Design the rear cover that keeps water jets and knocks off a servo motor's encoder. Measure from its mouth, rearward; angles are seen from the rear.

It seats on a 60 mm square bracket with relieved corners, over a spigot 52.97 mm across and 2.5 mm high. An O-ring of 1 mm cord lies at the spigot's root in a groove 51.4 mm across. The bracket has four M2.5 threads on a 60 mm circle from 60°.

Inside, a 47 mm board ends at 9.4 mm, and a capacitor 11.5 mm across, centred 13 mm left and 5 mm up, reaches 14.9 mm. A plug 9.6 mm wide drops in from the top, between 3.9 and 7.6 mm.

A cable outlet sits on top, 30 mm above the axis: M2.5 screws 10 mm to each side at 5 mm, pegs of 1.8 mm 9.5 mm to each side at 8.8 mm, and a gasket 14.4 mm wide ending at 9.5 mm. Overall depth is limited to 27 mm. Yearly need: 20,000.

A closed cup with lobes, notches and cored holes suits die casting in A380 at this volume. It is painted first, then bored at the mouth and milled on top.

The mouth is bored to 53 mm for 2.8 mm, which clears the spigot's end and squeezes the 1 mm O-ring into 0.8 mm. The ceiling at 16.5 mm leaves 1.6 mm over the capacitor, and the end wall is 3 mm thick, so the cover is 19.5 mm deep. Notches 5 mm deep sink the four screw heads. Pockets in the other four lobes thin the metal there.

The drafted top slopes by 0.17 mm over the gasket's length, so a level seat is milled 0.3 mm deep. The plug's window is 11.4 × 4.5 mm and begins 0.8 mm behind the bored seat, clear of the O-ring's joint. The outlet's threads and peg holes are blind, so no water passes the gasket through them. The gasket lies across the joint to the bracket, where water could creep under it and reach the window past the O-ring, so a thread of non-setting sealant must run round the joint's outer edge.

The part in build123d (millimetres):

```python
"""Encoder cover. Die-cast cup over the encoder; z = 0 is its mouth.

A station is a distance behind the motor's mounting face, which lies 42.5 in front of the mouth (COVER_AT).
"""

from math import cos, radians, sin, tan
from build123d import *

SIDE = 60
FRONT_L, FRAME_L, REAR_L, COVER_L = 9.5, 26, 7, 19.5
REAR_AT = FRONT_L + FRAME_L
COVER_AT = REAR_AT + REAR_L
RELIEF_R, EDGE_R = 5.75, 3  # corner reliefs give room for the mounting bolts
DRAFT, CORE_DRAFT = 1, 3  # die castings, outside and inside
CAST_R = 1
LEAD_IN = 0.3
M2_5, M3 = 2.5, 3
TAP_DRILL = {M2_5: 2.05, M3: 2.5}
CLEARANCE = {M2_5: 2.9, M3: 3.4}
DRILL_POINT = 118
BOLT_PCD = 70
BOLT_ANGLE = 45
TIE_PCD, TIE_ANGLE = 60, 30
WINDOW_W = 11.4
WINDOW_R = 1.6
COVER_SEAT_D = 53
PEG_HOLE = 2
PEG_L = 1.5
COVER_SCREW_ANGLE = 60
NOTCH_DEPTH, NOTCH_R = 5, 3.7
COVER_EDGE_R = 0.8
COVER_ROOM_D, COVER_WALL, COVER_SEAT_L = 50.2, 3, 2.8
NOTCH_WALL = 2
LOBE_POCKET_D, LOBE_POCKET_DEPTH = 4.6, 13
PIN_DRAFT = 2
COVER_WINDOW_AT, COVER_WINDOW_L, COVER_WINDOW_DEPTH = 48.35, 4.5, 6  # way for the encoder board's plug, 0.8 behind the seat
ENCODER_SCREW = (10, 47.5)
OUTLET_PEG = (9.5, 51.3)  # from the middle, station; two locate the outlet on the cover
TOP_THREAD_L, TOP_DRILL_L = 4.2, 4.9  # blind, so that no water passes the gasket by
GASKET_END = 52
GASKET_W = 14.4
PAD_DEPTH, PAD_R = 0.3, 2  # the gasket's seat is milled level in frame, rear bracket and cover, each located by its spigot
RUBBER_PLAY = 0.1


def slope(angle):
    return tan(radians(angle))


def polar(r, angle):
    return r * cos(radians(angle)), r * sin(radians(angle))


def circle_of(pcd, count, start):
    return [polar(pcd / 2, start + k * 360 / count) for k in range(count)]


BOLTS = circle_of(BOLT_PCD, 4, BOLT_ANGLE)
TIES = circle_of(TIE_PCD, 4, TIE_ANGLE)
COVER_SCREWS = circle_of(TIE_PCD, 4, COVER_SCREW_ANGLE)


def section(*corners):
    """Half section for a revolve about Z, from corners (r, z) or (r, z, fillet radius)."""
    with BuildSketch() as sketch:
        Polygon(*[c[:2] for c in corners], align=None)
        for r, z, *radius in corners:
            if radius:
                fillet(sketch.vertices().sort_by_distance((r, z, 0))[0], radius[0])
    return Plane.XZ * sketch.sketch


def blind_thread(d, thread_l, drill_l):
    """Half section of a blind tapped hole that runs from z = 0 toward +Z."""
    r = TAP_DRILL[d] / 2
    return section((0, 0), (d / 2, 0), (d / 2, thread_l), (r, thread_l), (r, drill_l), (0, drill_l + r / slope(DRILL_POINT / 2)))


def top_plane(z):
    """On the body's top face, looking in."""
    return Plane((0, SIDE / 2, z), x_dir=(1, 0, 0), z_dir=(0, -1, 0))


def blind_hole(d, depth):
    """A drilled hole that runs from z = 0 toward +Z."""
    with BuildPart() as part:
        revolve(section((0, 0), (d / 2, 0), (d / 2, depth), (0, depth + d / 2 / slope(DRILL_POINT / 2))), Axis.Z)
    return part.part


def top_thread():
    """The blind tapped hole of an outlet screw."""
    with BuildPart() as part:
        revolve(blind_thread(M2_5, TOP_THREAD_L, TOP_DRILL_L), Axis.Z)
    return part.part


def top_pocket(width, start, end, radius, depth):
    """What a cutter takes from the body's top, between two heights on a piece's Z."""
    with BuildPart() as part:
        with BuildSketch(top_plane((start + end) / 2)):
            RectangleRounded(width, end - start, radius)
        extrude(amount=depth)
    return part.part


def body_outline(inset=0.0):
    """The square of the body, its corners relieved round the bolts."""
    reach = BOLTS[0][0] - RELIEF_R + SIDE / 2
    with BuildSketch() as sketch:
        Rectangle(SIDE - 2 * inset, SIDE - 2 * inset)
        with GridLocations(2 * reach, 2 * reach, 2, 2):
            RectangleRounded(SIDE + 2 * inset, SIDE + 2 * inset, RELIEF_R + inset, mode=Mode.SUBTRACT)
        fillet([v for v in sketch.vertices() if max(abs(v.X), abs(v.Y)) > SIDE / 2 - inset - 0.01], EDGE_R - inset)
    return sketch.sketch


ledge, ceiling, seat_r = COVER_L - NOTCH_DEPTH, COVER_L - COVER_WALL, COVER_SEAT_D / 2
(x, y), thread, peg_hole = COVER_SCREWS[0], top_thread(), blind_hole(PEG_HOLE, PEG_L + LEAD_IN)
pad = top_pocket(GASKET_W + 2 * RUBBER_PLAY, -PAD_R, GASKET_END + RUBBER_PLAY - COVER_AT, PAD_R, PAD_DEPTH)
window = top_pocket(WINDOW_W, *(COVER_WINDOW_AT + side * COVER_WINDOW_L / 2 - COVER_AT for side in (-1, 1)), WINDOW_R, COVER_WINDOW_DEPTH)
with BuildPart() as room:
    revolve(section((0, 0), (COVER_ROOM_D / 2, 0), (COVER_ROOM_D / 2 - ceiling * slope(PIN_DRAFT), ceiling, CAST_R), (0, ceiling)), Axis.Z)
    with BuildSketch(Plane.XY.offset(ledge - NOTCH_WALL)):
        with Locations(*COVER_SCREWS):
            Circle(NOTCH_R + NOTCH_WALL)
    extrude(amount=NOTCH_DEPTH, taper=-CORE_DRAFT, mode=Mode.SUBTRACT)
with BuildPart() as part:
    extrude(body_outline(), amount=COVER_L, taper=DRAFT)
    fillet(part.edges().group_by(Axis.Z)[-1], COVER_EDGE_R)
    # notches that sink the screw heads
    with BuildSketch(Plane.XY.offset(ledge)):
        with PolarLocations(0, 4):
            with Locations((x + NOTCH_R, y + NOTCH_R)):
                RectangleRounded(4 * NOTCH_R, 4 * NOTCH_R, NOTCH_R)
    extrude(amount=NOTCH_DEPTH, taper=-PIN_DRAFT, mode=Mode.SUBTRACT)
    add(room.part, mode=Mode.SUBTRACT)
    revolve(section((0, 0), (seat_r + LEAD_IN, 0), (seat_r, LEAD_IN), (seat_r, COVER_SEAT_L), (0, COVER_SEAT_L)), Axis.Z, mode=Mode.SUBTRACT)
    # cored screw holes, and pockets that thin the other four lobes
    with BuildSketch(Plane.XY.offset(ledge)):
        with Locations(*COVER_SCREWS):
            Circle(CLEARANCE[M2_5] / 2)
    extrude(amount=-ledge, taper=-PIN_DRAFT, mode=Mode.SUBTRACT)
    with BuildSketch():
        with Locations(*TIES):
            Circle(LOBE_POCKET_D / 2)
    extrude(amount=LOBE_POCKET_DEPTH, taper=PIN_DRAFT, mode=Mode.SUBTRACT)
    # the gasket's seat, the window, threads and peg holes for the outlet
    add([pad, window], mode=Mode.SUBTRACT)
    for (across, at), hole in ((ENCODER_SCREW, thread), (OUTLET_PEG, peg_hole)):
        with Locations(top_plane(at - COVER_AT)):
            with GridLocations(2 * across, 0, 2, 1):
                add(hole, mode=Mode.SUBTRACT)

result = part.part
```
